The moving disc of a spring-applied brake: springs push it on a friction disc, and an electromagnet draws it back 0.2 mm. We build 3,000 brakes a year.

From the shaft axis: the magnet's poles cover radii 5.5 to 10 and 18.2 to 24, with the coil between them. Six springs press at radius 21 with 45 N in all. The friction disc is 3 mm thick and touches between radii 14 and 18.25. Three fixed posts, 5 mm across, stand at radius 21 (75°, then every 120°); they are 5.7 mm long from the friction disc's far side to the magnet, and this piece must slide along them and pass up to 0.26 N m to them. A 9.8 mm shaft turns inside. Play round the shaft should stay under 0.25° each way.

Posts of 5.7 mm, less 3 mm of friction disc and 0.2 mm of travel, leave 2.5 mm, and the piece uses all of it to carry flux. It has to be magnetic and flat: S235 sheet, cut by laser and ground on both faces.

It is 48 mm across, to cover the outer pole, with an 11 mm bore that clears the shaft. Three slots, open at the rim, fit round the posts. They are milled to 5.12 mm, because the play there adds to the brake's backlash: 0.06 mm at radius 21 is 0.16° each way. Each post takes only about 4 N, so the slots' flanks are lightly loaded.

Two 3.4 mm holes at radius 12 hold the piece while the slots are milled. They lie over the coil, so neither pole face loses area.

The part in build123d (millimetres):

```python
"""Armature."""

from build123d import *

CLEAR = {2: 2.3, 2.5: 2.9, 3: 3.4, 4: 4.5}
BRAKE_D = 48
BRAKE_R = 21
BRAKE_SCREW_ANGLE = 75
ARMATURE_T = 2.5
ARMATURE_BORE = 11
TOOLING_R = 12  # two holes hold the armature while its slots are milled
SPACER_D = 5
SPACER_PLAY = 0.12


def armature_outline(stock=0.0):
    with BuildSketch() as outline:
        Circle(BRAKE_D / 2)
        Circle(ARMATURE_BORE / 2, mode=Mode.SUBTRACT)
        with PolarLocations(TOOLING_R, 2):
            Circle(CLEAR[3] / 2, mode=Mode.SUBTRACT)
        with PolarLocations(BRAKE_R + SPACER_D / 2, 3, BRAKE_SCREW_ANGLE):
            SlotCenterToCenter(SPACER_D, SPACER_D + SPACER_PLAY - 2 * stock, mode=Mode.SUBTRACT)
    return outline.sketch


outline = armature_outline()
thickness = ARMATURE_T

with BuildPart() as part:
    extrude(outline, thickness)

result = part.part
```
